This is the liquid tank of a spraying drone, 5 L of pesticide mix, which also seats the battery. Datum: the outlet's axis at floor level; x across, y rearward, z up.

- Outlet at the bottom: cap for a 44 mm neck. Filler, behind the legs: cap for a 78 mm neck. Both threads have 6 mm pitch.
- M4 threads: rails at x ±113 (y ±42, z 320; y ±15, z 276), pump on a wall at y -84 (x ±29, z 176 and 222), strap loops at z 348 (x ±83, y -18 and 16). Four spares, shut with screws, at x ±113 (y -43 and 16, z 333).
- M6 bleed valve at x 88, y -38, z 348.
- Battery on top, 138 x 168 x 60 mm, 2.7 kg, pulling up with 132 N in a tip-over.

It slides out rearward between legs that leave 240 mm. Brim-full with battery, the rails carry 103 N, and about 10 N more for the tank itself and its pump. Users must see the level. 300 a year, little tooling money.

A closed vessel with threads on several faces, at 300 a year, suits rotomoulding in HDPE. The mould is cheap, the plastic bears the chemicals, and brass inserts are bolted to the mould, so that the 2 mm wall closes behind them. Only the two mouths and the bleed port are opened afterwards.

The body is 226 mm wide and passes the legs. Below z 250 it narrows to a funnel, so the last liquid runs to the outlet, but for a film on two level places, the roof of the pump's recess and the floor between the pump's wall and the outlet. It holds about 7.8 L to the brim, and ticks in the rear wall mark 3, 4 and 5 L.

The battery sits in a seat of 142 x 172 mm at its floor, 26 mm deep, whose walls hold it sideways. In a tip-over the rim is the weakest place, and it needs a test.

The filler leans out at a rear corner, where a can reaches it, and its neck runs on as a keel down to the outlet. The front is recessed for the pump. Edges are rounded, so that the melt covers them evenly.

The tank shrinks onto the mould's cores in the seat, in the four notches in the rim's outer edge and in the pump's recess. Straight walls would hold it fast there; polyethylene needs 1 to 2° of draft. The seat and the notches open upward by 2°. The recess is open below, so only its sides grip, and they stay straight: at its roof the corners beside its mouth are only about 8 mm wide, and 2° would take nearly 3 mm of that. Its core is split in three instead. Once the inserts' screws are out, the middle piece, a wedge, is drawn forward, and the other two come away inward. That adds loose pieces to the mould and some handling for each tank, which 300 a year can bear.

The model, in build123d:

```python
"""Tank. The inserts are bolted to the mould and the wall closes behind them; only the two mouths and the bleed port are opened."""

from functools import cache
from math import cos, radians, sin, tan
from build123d import *

BOTH = (1, -1)
M4 = 4
M6 = 6
TANK_OUTLINE = [(51, -175), (113, -104), (113, 84), (60, 135)]  # one half
TANK_HALF = TANK_OUTLINE[1][0]
TANK_TOP, TANK_WAIST, TANK_FLOOR, TANK_WALL, TANK_R, TANK_EDGE_R, TANK_BEVEL, FUNNEL = 348, 250, 160, 2, 6, 3, 7, 0.25
SEAT_W, SEAT_Y, SEAT_Z = 142, (-100, 72), 322
STRAP_YS, STRAP_W, STRAP_X, STRAP_Z = (-68, 40), 24, 98, 330  # four notches in the rim's outer edge; the strap on the loops runs between them
PUMP_WALL_Y, PUMP_PAD_W, PUMP_BAY_W, PUMP_BAY_Z = -84, 72, 80, 243
DRAFT = 2  # of the seat's and the notches' walls, which shrink onto the mould's cores
FILLER_R, FILLER_Z, FILLER_TILT, FILLER_D, FILLER_L, FILLER_BEND, KEEL_TILT, KEEL_L = 203, 367, 22, 78, 54, 55, 54, 222
KEEL_END_R, BRIDGE = 25, ((115, 170), (-26, 37), (285, 338))
SUMP_D, SUMP_Z, SUMP_MOUTH, FILLER_MOUTH = 44, 130, 34, 68
NECK_PITCH, NECK_TURNS, NECK_FROM, RIDGE_H, RIDGE_W, RIDGE_FLANK = 6, 1.5, -12, 2.2, 3, 15  # the caps' trapezoidal thread
INSERT_WALL = 1.5
INSERT_L = 8
INSERT_WAIST = 0.6
INSERT_WAIST_Z = (-2, -4.5)
BOSS_WEB = 9
LEVELS, TICK, TICK_X = (262.5, 278.5, 294), (24, 0.5, 1.5), -25  # 3, 4 and 5 litres, engraved in the rear wall
RIM_INSERTS, SIDE_INSERTS = [(83, -18), (83, 16)], [(-43, 333), (16, 333)]
RAIL_SCREW_Y, RAIL_SCREW_Z = 42, 320
FOOT_SCREW_Y = 15
RAIL_ROW_GAP = 44
BLEED_AT = (88, -38)
BLEED_BORE = 3
PUMP_SCREW_X = 29
PUMP_SCREW_ZS = (176, 222)


def slanted(angle):
    return Vector(cos(radians(angle)), sin(radians(angle)))


def mirrored(half):
    """An outline from its +x half."""
    return [*half, *((-x, y) for x, y in reversed(half))]


def turned(points, axis=Axis.Z):
    """A body of revolution from (radius, place along the axis) points."""
    with BuildPart() as body:
        with BuildSketch(Plane.XZ):
            Polygon(*(points if axis == Axis.Z else [(s, r) for r, s in points]), align=None)
        revolve(axis=axis)
    return body.part


def bar(a, b, d):
    """A round bar from a to b."""
    way = Vector(b) - Vector(a)
    return Solid.make_cylinder(d / 2, way.length, Plane(origin=a, z_dir=way))


def block(xs, ys, zs):
    return Solid.make_box(*(abs(b - a) for a, b in (xs, ys, zs)), Plane((min(xs), min(ys), min(zs))))


def thread_form(root, crest, crest_w, start, turns, pitch=NECK_PITCH):
    """Turns of a trapezoidal ridge or groove about z, from the radius root to its narrow end at crest."""
    half = crest_w / 2 + abs(crest - root) * tan(radians(RIDGE_FLANK))
    with BuildPart() as thread:
        with BuildSketch(Plane.XZ):
            Polygon(*[(root, start - half), (crest, start - crest_w / 2), (crest, start + crest_w / 2), (root, start + half)][::1 if crest > root else -1],
                    align=None)
        sweep(path=Helix(pitch, turns * pitch, crest, center=(0, 0, start), mode=Mode.PRIVATE), is_frenet=True)
    return thread.part


@cache
def insert_blank(d):
    """A moulded-in insert from its face inward: the hexagon keeps it from turning, and the wall closes into its waist."""
    with BuildPart() as blank:
        with BuildSketch():
            RegularPolygon(d / 2 + INSERT_WALL, 6, major_radius=False)
        extrude(amount=-INSERT_L)
        with BuildSketch(Plane.XY.offset(INSERT_WAIST_Z[0])):
            Circle(2 * d)
            Circle(d / 2 + INSERT_WALL - INSERT_WAIST, mode=Mode.SUBTRACT)
        extrude(amount=INSERT_WAIST_Z[1] - INSERT_WAIST_Z[0], mode=Mode.SUBTRACT)
    return blank.part


PUMP_SCREWS = [(side * PUMP_SCREW_X, z) for side in BOTH for z in PUMP_SCREW_ZS]
DIAGONAL = Plane(origin=(0, 0, 0), x_dir=slanted(45), z_dir=slanted(-45))
FILLER = Rot(0, 0, 45) * Pos(FILLER_R, 0, FILLER_Z) * Rot(0, FILLER_TILT, 0)  # z looks out of the mouth
SUMP = Pos(0, 0, SUMP_Z) * Rot(180, 0, 0)
RAIL_SCREWS = [(side * y, z) for y, z in ((RAIL_SCREW_Y, 0), (FOOT_SCREW_Y, -RAIL_ROW_GAP)) for side in BOTH]
RAIL_PLACES = [Location(Plane((side * TANK_HALF, y, RAIL_SCREW_Z + z), (0, 0, 1), (side, 0, 0))) for side in BOTH for y, z in RAIL_SCREWS]
PUMP_PLACES = [Location(Plane((x, PUMP_WALL_Y, z), (0, 0, 1), (0, -1, 0))) for x, z in PUMP_SCREWS]
SPARE_PLACES = [Location(Plane((side * TANK_HALF, y, z), (0, 0, 1), (side, 0, 0))) for side in BOTH for y, z in SIDE_INSERTS]
RIM_PLACES = [Pos(side * x, y, TANK_TOP) for side in BOTH for x, y in RIM_INSERTS]
INSERT_PLACES = [*RAIL_PLACES, *PUMP_PLACES, *RIM_PLACES, *SPARE_PLACES]
BLEED_PORT = Pos(*BLEED_AT, TANK_TOP)
MOULDED_IN = [*((place, M4) for place in INSERT_PLACES), (BLEED_PORT, M6)]


def filler_path(past=0.0):
    """The filler's centre line in the diagonal plane: down the neck, round the bend and along the keel to the sump."""
    neck, keel = (Vector(sin(radians(a)), cos(radians(a))) for a in (FILLER_TILT, KEEL_TILT))
    bend = Vector(FILLER_R, FILLER_Z) - neck * FILLER_L
    with BuildLine(DIAGONAL) as path:
        FilletPolyline(tuple(bend + neck * (FILLER_L + past))[:2], tuple(bend)[:2], tuple(bend - keel * KEEL_L)[:2], radius=FILLER_BEND)
    return path.wire()


def rounded_block(xs, ys, zs, grow, r):
    with BuildPart() as piece:
        add(block(*((a - grow, b + grow) for a, b in (xs, ys, zs))))
        fillet(piece.edges(), r + grow)
    return piece.part


def drafted_core(xs, ys, zs, grow, r):
    """A rounded block whose walls open toward +z from the size given at its floor, so that the tank comes off the mould."""
    (x0, x1), (y0, y1), (z0, z1) = ((a - grow, b + grow) for a, b in (xs, ys, zs))
    d = (z1 - z0) * tan(radians(DRAFT))
    with BuildPart() as piece:
        add(Solid.make_wedge(x1 - x0 + 2 * d, z1 - z0, y1 - y0 + 2 * d, d, d, x1 - x0 + d, y1 - y0 + d,
                             Plane((x0 - d, y0 - d, z1), (1, 0, 0), (0, 1, 0))))
        fillet(piece.edges(), r + grow)
    return piece.part


@cache
def tank_body(inset=0.0):
    """The tank's outside or, set in by its wall, the room for the liquid."""
    outline = mirrored(TANK_OUTLINE)
    with BuildPart() as hull:
        for z, share, bevel in ((TANK_FLOOR, FUNNEL, 0), (TANK_WAIST, 1, 0), (TANK_TOP - TANK_BEVEL, 1, 0), (TANK_TOP, 1, TANK_BEVEL)):
            with BuildSketch(Plane.XY.offset(z)):
                Polygon(*((x * share, y * share) for x, y in outline), align=None)
                if bevel:
                    offset(amount=-bevel / 2, kind=Kind.INTERSECTION)
        loft(ruled=True)
        if inset:
            offset(amount=-inset, kind=Kind.INTERSECTION)
        fillet(hull.edges(), TANK_R - inset)
    with BuildPart() as neck:
        with BuildSketch(Plane(FILLER).offset(-inset)):
            Circle(FILLER_D / 2 - inset)
        sweep(path=filler_path(-inset))
        fillet(neck.faces().filter_by(GeomType.PLANE).sort_by(Axis.Z)[0].edges(), KEEL_END_R - inset)
        split(bisect_by=Plane.XY.offset(TANK_FLOOR + 4 + inset))
    with BuildPart() as body:
        add(hull.part)
        add(drafted_core((-SEAT_W / 2, SEAT_W / 2), SEAT_Y, (SEAT_Z, TANK_TOP + 20), inset, 4), mode=Mode.SUBTRACT)
        fillet(body.edges(Select.NEW), TANK_EDGE_R - inset)
        add([drafted_core(sorted((side * STRAP_X, side * 130)), (y - STRAP_W / 2, y + STRAP_W / 2), (STRAP_Z, TANK_TOP + 20), inset, 5)
             for y in STRAP_YS for side in BOTH], mode=Mode.SUBTRACT)
        fillet(body.edges(Select.NEW), TANK_EDGE_R - inset)
        add(rounded_block((-PUMP_PAD_W / 2, PUMP_PAD_W / 2), (PUMP_WALL_Y - 9, -30), (TANK_FLOOR + 6, TANK_WAIST), -inset, 4))
        # The pump's recess needs no draft, as its core in the mould is split in three
        add(rounded_block((-PUMP_BAY_W / 2, PUMP_BAY_W / 2), (-200, PUMP_WALL_Y), (100, PUMP_BAY_Z), inset, 3), mode=Mode.SUBTRACT)
        recess_edges = [e for e in body.edges(Select.NEW) if e.center().Z < TANK_WAIST]
        fillet(recess_edges, TANK_EDGE_R - 0.75 * inset)  # the melt gathers in these sharp creases
        add(Rot(0, 0, 45) * rounded_block(*BRIDGE, -inset, 10))
        sump = SUMP_D / 2 - inset
        add([neck.part, turned([(0, SUMP_Z + inset), (sump, SUMP_Z + inset), (sump, TANK_FLOOR - 3 + 0.4 * inset),
                                (sump + 7, TANK_FLOOR + 4 + 0.4 * inset), (sump, TANK_FLOOR + 12), (0, TANK_FLOOR + 12)])])
    return body.part


CREST_W = RIDGE_W - 2 * RIDGE_H * tan(radians(RIDGE_FLANK))


@cache
def tank_outside():
    with BuildPart() as outside:
        add(tank_body())
        add([place * thread_form(d / 2 - 0.4, d / 2 + RIDGE_H, CREST_W, NECK_FROM, NECK_TURNS) for place, d in ((FILLER, FILLER_D), (SUMP, SUMP_D))])
        with Locations(*((TICK_X, TANK_OUTLINE[-1][1], z) for z in LEVELS)):
            Box(TICK[0], 2 * TICK[1], TICK[2], mode=Mode.SUBTRACT)
    return outside.part


def insert_seats():
    return [place * insert_blank(d) for place, d in MOULDED_IN]


def insert_boss(d):
    """The melt coats an insert as it coats the mould."""
    r, end = d / 2 + INSERT_WALL + TANK_WALL + 0.15, -INSERT_L - TANK_WALL
    with BuildPart() as boss:
        add(turned([(0, 0), (r + TANK_WALL + 1, 0), (r, -TANK_WALL - 1), (r, end), (0, end)]))
        fillet(boss.edges().group_by(Axis.Z)[0], TANK_WALL + 0.8)
    return boss.part


with BuildPart() as room:
    add(tank_body(TANK_WALL))
    add([place * insert_boss(d) for place, d in MOULDED_IN], mode=Mode.SUBTRACT)
    # The melt also bridges from the pump's lower bosses to the side walls, and rounds the sump's corner
    add([block((side * PUMP_SCREW_X, side * PUMP_PAD_W / 2), (PUMP_WALL_Y, PUMP_WALL_Y + INSERT_L + TANK_WALL - 0.5),
               (PUMP_SCREW_ZS[0] - BOSS_WEB / 2, PUMP_SCREW_ZS[0] + BOSS_WEB / 2)) for side in BOTH], mode=Mode.SUBTRACT)
    fillet(room.faces().sort_by(Axis.Z)[0].edges(), TANK_WALL)
with BuildPart() as tank:
    add(tank_outside())
    add(room.part, mode=Mode.SUBTRACT)
    add(insert_seats(), mode=Mode.SUBTRACT)
    add([FILLER * bar((0, 0, 1), (0, 0, -6), FILLER_MOUTH), bar((0, 0, SUMP_Z - 1), (0, 0, SUMP_Z + 6), SUMP_MOUTH),
         BLEED_PORT * bar((0, 0, 0), (0, 0, -2 * INSERT_L), BLEED_BORE)], mode=Mode.SUBTRACT)

result = tank.part
```
